- The pipe under a subsea saw is pressed up into this seat, on the outside of the frame. A second seat of the same profile is inside the frame and shares the load.
- Datum: the crown of a seated 610 mm pipe, on the centre line.
- Pipes: 219 to 610 mm, dry of grease, rusty, to be centred. No crown may rise to 30 mm, where the saw's carriage stops.
- Frame plate: its mouth is 670 mm wide, and its edge runs from 42 mm above the datum in the middle to 85 mm below it at the sides. The pipe must not touch it.
- Four M20 bolts at ±180 mm, 35 up, and ±280 mm, 20 down. Two 18 mm screw heads stand out at ±232 mm, 35 up.
- A 230 mm round housing comes down to 65 mm above the datum.
- Load: 40 kN upward. Eight a year.

A 120 degree vee centres a rough pipe, because its flanks are steep enough for the pipe to slide. Each flank takes 40 / 2 / cos 30° = 23 kN on a narrow line, and rusty pipe scrapes it, so the plate is 20 mm wear steel of 450 HB. Laser cutting gives the whole profile.

With its point at 47 mm, a sharp vee would let a 219 mm pipe rise to 30 mm and touch the carriage. A 150 mm radius in the bottom stops every small pipe at 24 mm. That is also 18 mm below the frame's edge, so the pipe bears on the saddle alone.

The top is hollowed to 56 mm in the middle, 9 mm under the housing, which leaves 32 mm of steel above the radius.

The bolt holes are 22 mm. Two 20 mm holes fit over the screw heads, so the plate hangs there while the bolts go in.

The model, in CadQuery:

```python
"""Saddle."""

from math import cos, radians, tan
import cadquery as cq

PIPE_D = 610
SIDES = (1, -1)  # right, left
CLEAR = {4: 4.5, 5: 5.5, 6: 6.6, 8: 9, 10: 11, 12: 13.5, 16: 17.5, 20: 22}
VEE, VEE_R = 30, 150
VEE_APEX = round(PIPE_D / 2 * (1 / cos(radians(VEE)) - 1))
SADDLE_T, SADDLE_X = 20, 330
SADDLE_TOP = [(SADDLE_X, 0, 60), (225, 115, 60), (115, 115, 10), (55, 56, 40)]
SADDLE_BOLTS = [(s * x, z) for s in SIDES for x, z in ((180, 35), (280, -20))]
SADDLE_SCREWS, PEG_HOLE = [(s * 232, 35) for s in SIDES], 20  # the screws keep the inner saddle on; this one hangs on their heads


def mirrored(half):
    return half + [(-x, y, r) for x, y, r in reversed(half) if x]


def plate(corners, thickness):
    """A plate through corners (x, y, radius)."""
    body = cq.Workplane("XY").polyline([(x, y) for x, y, _ in corners]).close().extrude(thickness)
    for x, y, radius in corners:
        body = body.edges(cq.selectors.NearestToPointSelector((x, y, thickness / 2))).fillet(radius)
    return body


def flank_end(apex, angle):
    return SADDLE_X, apex - SADDLE_X * tan(radians(angle)), 10


def saddle_blank():
    """Its top is hollowed for the spindle housing at full feed."""
    return plate(mirrored([(0, VEE_APEX, VEE_R), flank_end(VEE_APEX, VEE)] + SADDLE_TOP), SADDLE_T)


result = (
    saddle_blank()
    .faces(">Z")
    .workplane(origin=(0, 0, 0))
    .pushPoints(SADDLE_BOLTS)
    .hole(CLEAR[20])
    .pushPoints(SADDLE_SCREWS)
    .hole(PEG_HOLE)
)
```
